This part joins a robot's upper arm tube to its shoulder joint. 100 a year.

Datum: the joint housing's end face and its axis.
- Housing: 149 across; centring bore 112, 4 deep; twelve M5 threads on a 132 circle, from 3.5° in steps of 30°; a 5 mm dowel on that circle at 18.5°, standing out 5.
- Tube: bore 107.9, outside 114.3. Its end stands 42 above the datum. It is bonded, and has a 5 mm cross hole at 180°, 17.5 above its end.
- Cover ring: bore 147.6, snaps on from above with three beads that reach in to a diameter of 145, at heights 3.8 to 5.7.
- A cable harness with 18 mm plugs passes through the middle.

If power fails in motion, two brakes close at once and bend the joint with 480 N m each, square to each other: 680 N m together. Screws must stay reachable from the tube's side.

All the interfaces are round and on one axis, so this is a lathe part. I turn it from thick 6061-T6 tube, which saves boring out a solid bar, and then drill it in a jig.

A rim of 146 x 9 takes the twelve screws. With 680 N m the most loaded one sees 4 x 680 / (12 x 0.132) = 1.7 kN, well within an M5's preload. Above the rim the neck is 114.3 across, flush with the tube, and leaves 4.6 beside the screw heads for a key.

The spigot is 107.6 across and 35 long, which leaves 0.15 all round for the bond. Its bore of 96.6 passes the harness easily. The wall of 5.5 then carries 680 N m at 16 MPa and gives the cross pin its hold.

A plug 2.5 deep centres it in the housing. A groove 1 deep in the rim catches the cover's beads. The fits stay free of paint.

The model, in OpenSCAD:

```openscad
// Upper arm flange. Origin on the joint housing's end face; Z points to the tube.

$fn = 96;

CLEAR = 5.5;
LEAD_IN = 0.5;
WIDE_SLIP = 0.08;  // play of a pilot, on the diameter, from 80 across

SHOULDER_TURN = 183.5;
UPPER_TUBE = 114.3;
LINK_WALL = 3.2;
SPIGOT = 35;
LINK_PIN = 5;
ROOT_H = 42;
ROOT_T = 9;
OUTER_SCREWS = 12;

shoulder_d = 150;
shoulder_pilot = 112;
shoulder_screw = 5;
outer_circle = 132;

DOWEL_AT = 180 / OUTER_SCREWS;
SCREW_STEP = 360 / OUTER_SCREWS;
SHOULDER_CLOCK = SHOULDER_TURN % SCREW_STEP;

// A spigot leaves a bond line in the tube's bore as drawn.
spigot_d = UPPER_TUBE - 2 * LINK_WALL - 0.3;

COLLAR_BEAD = 4.5;

bore = spigot_d / 2 - 5.5;
rim = shoulder_d / 2 - 2;
pilot = (shoulder_pilot - WIDE_SLIP) / 2;
eps = 0.01;

module body() {
    rotate_extrude($fn = 360)
        polygon([
            [bore, -1.5],
            [bore + 1, -2.5],
            [pilot - LEAD_IN, -2.5],
            [pilot, -2.5 + LEAD_IN],
            [pilot, 0],
            [rim - LEAD_IN, 0],
            [rim, LEAD_IN],
            [rim, COLLAR_BEAD - 1.25],
            [rim - 1, COLLAR_BEAD - 1.25],
            [rim - 1, COLLAR_BEAD + 1.25],
            [rim, COLLAR_BEAD + 1.25],
            [rim, ROOT_T - 1],
            [rim - 1, ROOT_T],
            [UPPER_TUBE / 2, ROOT_T],
            [UPPER_TUBE / 2, ROOT_H],
            [spigot_d / 2, ROOT_H],
            [spigot_d / 2, ROOT_H + SPIGOT - 1],
            [spigot_d / 2 - 1, ROOT_H + SPIGOT],
            [bore, ROOT_H + SPIGOT]
        ]);
}

module flange_hole(d, angle) {
    rotate([0, 0, angle])
        translate([outer_circle / 2, 0, -eps])
            cylinder(d = d, h = ROOT_T + 2 * eps);
}

// The hole for the pin that locks a bonded spigot, drilled inward from the -X side
module link_pin() {
    translate([-spigot_d / 2 - eps, 0, ROOT_H + SPIGOT / 2])
        rotate([0, 90, 0])
            cylinder(d = LINK_PIN, h = 7 + eps);
}

difference() {
    body();
    for (k = [0 : OUTER_SCREWS - 1])
        flange_hole(CLEAR, SHOULDER_CLOCK + k * SCREW_STEP);
    flange_hole(shoulder_screw + 0.1, SHOULDER_CLOCK + DOWEL_AT);
    link_pin();
}
```
